This panel closes the back of a barn robot's hood above the chassis. Its outer face lies 140 mm behind the rear axle. Heights are from the floor, widths from the middle.

It joins two 2 mm side panels whose outer faces are 326 mm out; they end 60 mm behind the axle and reach from 307 to 441 mm high. The chassis wall directly in front of it has M8 threads 110 mm out and 262 mm high.

Keep clear of:
- the charging block, up to 230 mm high, 42 mm each side;
- the wheels, radius 195 mm, axle 195 mm high, 208 to 288 mm out, which also slide 31 mm outward for removal;
- two lid hinge arms, 186 to 198 mm out, from 406 mm up.

A 22 mm stop button sits 250 mm to the right, 400 mm high. Spray and ammonia; 400 a year.

Most of this outline is clearance, so a laser-cut blank suits it: 2 mm stainless 304, matching the side panels, with both corners rolled to a 30 mm outer radius.

The ends run 50 mm beyond the corners to the side panels, so the welds lie on flat sheet, where they can be ground flush. The lower edge is 245 mm high in the middle, 15 mm over the charging block. Over each wheel it rises to 354 mm; the tyre reaches 333 mm there. That notch runs on round the corner to about 320 mm out, so the wheel, moved out to 319 mm, still passes.

Two slots 22 mm wide and 52 mm deep let the hinge arms through. The M8 screws have 9 mm holes, and the button one of 22.5 mm. Free edges are broken by 0.3 mm; the ends stay square for welding.

CAD program (FreeCAD, mm):

```python
"""Rear panel. Its upper and lower edges are broken; its ends stay square for their welds."""

import math
import FreeCAD as App
import Part
from FreeCAD import Vector

SKIN = 2
HOOD_HALF = 326
SEAM_Z = 441
CORNER_Y, CORNER_Z, CORNER_R, REAR_JOINT = 110, 316, 30, (60, 307)
REAR_Y = CORNER_Y + CORNER_R
REAR_SCREW, WHEEL_NOTCH_Z, WHEEL_NOTCH_ANGLE = (110, 262), 354, 30  # a wheel slides off its hub through the notch
STOP_AT = (-250, 400)
TRAY_HALF = 191
BUTTON_HOLE = 22.5
EDGE_BREAK = 0.3  # cut edges that a hand or a hoof meets, on pieces too large for the tumbler, are brushed to this by hand
CLEAR = {3: 3.4, 4: 4.5, 5: 5.5, 6: 6.6, 8: 9, 10: 11}

XZ = App.Rotation(Vector(1, 0, 0), 90)
YZ = App.Rotation(Vector(1, 1, 1), 120)


def sin(angle):
    return math.sin(math.radians(angle))


def cos(angle):
    return math.cos(math.radians(angle))


def polar(r, angle, about=(0, 0)):
    return (about[0] + r * cos(angle), about[1] + r * sin(angle))


def corners(wide, high, about=(0, 0)):
    return [(about[0] + a * wide / 2, about[1] + b * high / 2) for a in (1, -1) for b in (1, -1)]


def either(x, y):
    return [(x, y), (-x, y)]


def both(half):
    """A whole outline from its +x half."""
    return half + [(-p[0], *p[1:]) for p in half[::-1]]


def outline(points, place=App.Placement()):
    """A face through (x, y) or (x, y, corner radius)."""
    spots = [Vector(p[0], p[1], 0) for p in points]
    ends, arcs = [], []
    for i, p in enumerate(points):
        spot = spots[i]
        if len(p) > 2:
            u = (spots[i - 1] - spot).normalize()
            v = (spots[(i + 1) % len(spots)] - spot).normalize()
            half = u.getAngle(v) / 2
            back = p[2] / math.tan(half)
            start, end = spot + u * back, spot + v * back
            middle = spot + (u + v).normalize() * (p[2] / math.sin(half) - p[2])
            arcs.append(Part.Arc(start, middle, end).toShape())
            ends.append((start, end))
        else:
            arcs.append(None)
            ends.append((spot, spot))
    edges = []
    for i, arc in enumerate(arcs):
        edges.append(Part.LineSegment(ends[i - 1][1], ends[i][0]).toShape())
        if arc:
            edges.append(arc)
    face = Part.Face(Part.Wire(edges))
    face.Placement = place
    return face


def oblong(wide, high, r, about=(0, 0)):
    a, b, c, d = corners(wide, high, about)
    return outline([(*p, r) for p in (a, b, d, c)])


def channel(half, high, t, r, place):
    """The section of a sheet with both edges bent up."""
    return outline([(half, high), (half, 0, r + t), (-half, 0, r + t), (-half, high), (t - half, high), (t - half, t, r), (half - t, t, r),
                    (half - t, high)], place)


def free_edges(skin):
    """The outer edges of a bent sheet, from the faces of its two sides."""
    edges = [edge for face in skin for edge in face.OuterWire.Edges]
    return [edge for edge in edges if sum(edge.isSame(other) for other in edges) == 1]


def holes(points, d):
    """Right through."""
    return [Part.makeCylinder(d / 2, 1000, Vector(x, y, -500)) for x, y in points]


def rear_blank():
    """Its back lies on z = 0, y is the height from the floor, and +x is the robot's left. The notches clear the wheels and the hinges"""
    leg, bend = REAR_Y - REAR_JOINT[0], (HOOD_HALF - CORNER_R, CORNER_R)
    low = [(150, 245, 8), (150, 290, 8), (198, 290, 8), (198, WHEEL_NOTCH_Z, 8), (bend[0], WHEEL_NOTCH_Z), (bend[0], CORNER_Z)]
    section = channel(HOOD_HALF, leg, SKIN, CORNER_R - SKIN, App.Placement(Vector(0, SEAM_Z, 0), XZ))
    p = section.extrude(Vector(0, 240 - SEAM_Z, 0))
    p = p.cut(outline(both([*low, (400, CORNER_Z), (400, 0)])).extrude(Vector(0, 0, CORNER_R)))
    for side in (1, -1):
        wedge = [(side * x, z) for x, z in (bend, polar(2 * CORNER_R, -WHEEL_NOTCH_ANGLE, bend), (bend[0], -CORNER_R))]
        face = outline(wedge, App.Placement(Vector(0, WHEEL_NOTCH_Z, 0), XZ))
        p = p.cut(face.extrude(Vector(0, CORNER_Z - WHEEL_NOTCH_Z, 0)))
    slope = outline([(0, CORNER_R), (CORNER_Z, CORNER_R), (REAR_JOINT[1], leg), (0, leg)], App.Placement(Vector(-400, 0, 0), YZ))
    p = p.cut(slope.extrude(Vector(800, 0, 0)))
    for x, y in either(TRAY_HALF + 1, SEAM_Z):
        p = p.cut(oblong(22, 104, 5, (x, y)).extrude(Vector(0, 0, SKIN)))
    for hole in holes(either(*REAR_SCREW), CLEAR[8]):
        p = p.cut(hole)
    for hole in holes([STOP_AT], BUTTON_HOLE):  # IEC 60947 push button
        p = p.cut(hole)
    return p.removeSplitter()


p = rear_blank()
skin = sorted(p.Faces, key=lambda face: face.Area)[-10:]
p = p.makeChamfer(EDGE_BREAK, [edge for edge in free_edges(skin) if edge.CenterOfMass.z < REAR_Y - REAR_JOINT[0] - 1])

result = p
Part.show(result)
```
